Plugs at the back of a robot's base get dripped on and kicked. Design a cover for them that comes off with a screwdriver.

The plugs sit on the rear panel of a sheet box, 236 mm wide and 126 mm high outside. The box has M4 nuts 12 mm in front of the panel's outer face: two in its top, 95 mm either side of the middle, and one in each side, 35 mm below mid-height. Protect at least 100 mm behind the panel, over the box's full height. The leads leave to the rear and downward, and must be free to do so with the cover on. When the robot faces forward, a battery box on its turret hangs 55 mm above the sheet box's top, over the two top nuts.

Coolant drips from above, and people step near it. It carries no load but a stray boot. We make 300 robots a year, each with one.

Drips come from above and boots from the side, while the leads go down and back. So the hood has a top and two sides, and is open at the rear and below.

It is one piece of 2 mm DC01 sheet, laser-cut and bent twice. At 300 a year that needs no press tool. The inside is 236 mm wide, the same as the box, so the open sides have to spring a little as they go over it. The sides drop 131 mm from the top's outer face, which brings them 3 mm below the box.

The length is 140 mm: 20 mm laps over the box and 120 mm stands out behind the panel. The lap puts the four Ø4.5 holes 8 mm from the front edge, over the M4 nuts. Two screws in the top and one in each side hold the hood both ways, and all four are reached from outside. For the two in the top, the turret must first be turned a quarter turn aside and the robot switched off: when it faces forward, the battery box leaves only 50 mm above their heads, too little for a common screwdriver. Tumbling takes the burrs off, and powder coating keeps the coolant from the steel.

The model, in build123d:

```python
"""Connector hood, built upside down: the top's outer face lies on z = 0 and the sides rise from it. y runs to the rear from the front edge, so the panel's outer face is at y = 20."""

import math
from typing import NamedTuple
from build123d import *

PITCH = {3: 0.5, 4: 0.7, 5: 0.8, 6: 1, 8: 1.25, 10: 1.5, 12: 1.75, 16: 2, 20: 2.5}
CLEAR = {3: 3.4, 4: 4.5, 5: 5.5, 6: 6.6, 8: 9, 10: 11, 12: 13.5, 16: 17.5, 20: 22}
COUNTERBORE = {4: 8, 5: 10, 6: 11, 8: 15, 10: 18, 12: 20}
POINT, REAM_POINT = (math.tan(math.radians(90 - angle / 2)) for angle in (140, 118))  # a drill's point, per radius; of the one before a reamer
SHEET = 2  # covers: thickness and inner bend radius
UP, DOWN, REAR, FRONT, FAR, NEAR = (Vector(*v) for v in ((0, 0, 1), (0, 0, -1), (1, 0, 0), (-1, 0, 0), (0, 1, 0), (0, -1, 0)))


class Holes(NamedTuple):
    spots: list
    out: Vector
    d: float
    depth: float
    kind: str = "drill"  # drill, tap or ream
    blind: bool = False
    sink: tuple = ()  # counterbore: diameter, depth; a depth of 0 is a countersink

    def point(self):
        return REAM_POINT if self.kind == "ream" else POINT

    def cutters(self):
        r = self.d / 2
        core = r - PITCH[self.d] / 2 if self.kind == "tap" else r - 0.1 * (self.kind == "ream")
        tip = self.depth + (2.5 * PITCH[self.d] if self.kind == "tap" else 1.5 * (self.kind == "ream"))
        mouth = [(0, 1), (r, 1)]
        if self.sink:
            wide, deep = self.sink[0] / 2, self.sink[1]
            mouth = [(0, 1), (wide, 1), (wide, -deep), (r, -deep or r - wide)]
        end = [(r, -self.depth), (core, -self.depth), (core, -tip), (0, -tip - core * self.point())] if self.blind else [(r, -self.depth - 1), (0, -self.depth - 1)]
        hole = lathe_solid(list(dict.fromkeys(mouth + end)))
        return [facing(p, self.out) * hole for p in self.spots]

    def heads(self, lift=0):
        """Where screw heads bear: on the counterbore's floor, or lift above the mouth."""
        return [facing(Vector(p) + self.out * (lift or -(self.sink or (0, 0))[1]), self.out) for p in self.spots]


class Flange(NamedTuple):
    """A sheet's flange: its bend starts on the line p to q, and the legs (angle, flat length) lie to the right of it."""
    p: tuple
    q: tuple
    legs: list


def clear(spots, out, m, depth, sunk=0):
    return Holes(spots, out, CLEAR[m], depth, sink=(COUNTERBORE[m], sunk) if sunk else ())


def machine(features):
    add([cutter for feature in features for cutter in feature.cutters()], mode=Mode.SUBTRACT)


def facing(at, z, x=None):
    return Plane(origin=at, z_dir=z, x_dir=x or (FAR if abs(Vector(z).X) > 0.9 else REAR)).location


def block(x0, x1, y0, y1, z0, z1):
    return Solid.make_box(abs(x1 - x0), abs(y1 - y0), abs(z1 - z0), Plane(origin=(min(x0, x1), min(y0, y1), min(z0, z1))))


def lathe_solid(outline):
    return Solid.revolve(Face(Wire.make_polygon([(r, 0, z) for r, z in outline])), 360, Axis.Z)


def outline_of(points):
    """A face from corners (x, y) or (x, y, radius)."""
    with BuildSketch() as sketch:
        Polygon(*[p[:2] for p in points], align=None)
        for x, y, r in (p for p in points if len(p) > 2):
            fillet(sketch.vertices().sort_by_distance((x, y, 0))[0], r)
    face = sketch.face()
    return face if face.normal_at().Z > 0 else -face


BOX_HALF = 118
BOX_HALF_H = 63
HOOD_L = 140
HOOD_LAP = 20
HOOD_H = 131
BEND = 2 * SHEET  # outer radius of a bend
HOOD_SCREW_Y = (-95, 95)
HOOD_X = BOX_HALF + SHEET - BEND
HOOD_TOP = outline_of([(-HOOD_X, 0), (HOOD_X, 0), (HOOD_X, HOOD_L), (-HOOD_X, HOOD_L)])
HOOD_FLANGES = [Flange((HOOD_X, 0), (HOOD_X, HOOD_L), [(90, HOOD_H - BEND)]), Flange((-HOOD_X, HOOD_L), (-HOOD_X, 0), [(90, HOOD_H - BEND)])]
HOOD_HOLES = [clear([(y, HOOD_LAP / 2 - 2, 0) for y in HOOD_SCREW_Y], DOWN, 4, SHEET), *[clear([(a * (BOX_HALF + SHEET), HOOD_LAP / 2 - 2, BOX_HALF_H + SHEET + 35)], REAR * a, 4, SHEET) for a in (-1, 1)]]
face = HOOD_TOP
t = SHEET
features = HOOD_HOLES
flanges = HOOD_FLANGES

with BuildPart() as sheet:
    extrude(face, t)
    for p, q, legs in flanges:
        along, half = (Vector(q) - Vector(p)).normalized(), (Vector(q) - Vector(p)).length / 2
        root = Plane(origin=(Vector(p) + Vector(q)) / 2, x_dir=along.cross(UP))
        add(root * block(0, 3 * t, -half - t, half + t, 0, t), mode=Mode.SUBTRACT)  # bend relief
        for angle, length in legs:
            edge = root * Face(Wire.make_polygon([(0, -half, 0), (0, half, 0), (0, half, t), (0, -half, t)]))
            centre = 2 * t if angle > 0 else -t
            revolve(edge, Axis(root.origin + root.z_dir * centre, root.y_dir * -math.copysign(1, angle)), abs(angle))
            root = Plane(root.location * Pos(0, 0, centre) * Rot(0, -angle, 0) * Pos(0, 0, -centre))
            add(root * block(0, length, -half, half, 0, t))
            root = Plane(root.location * Pos(length, 0, 0))
    if features:
        machine(features)

result = sheet.part
```
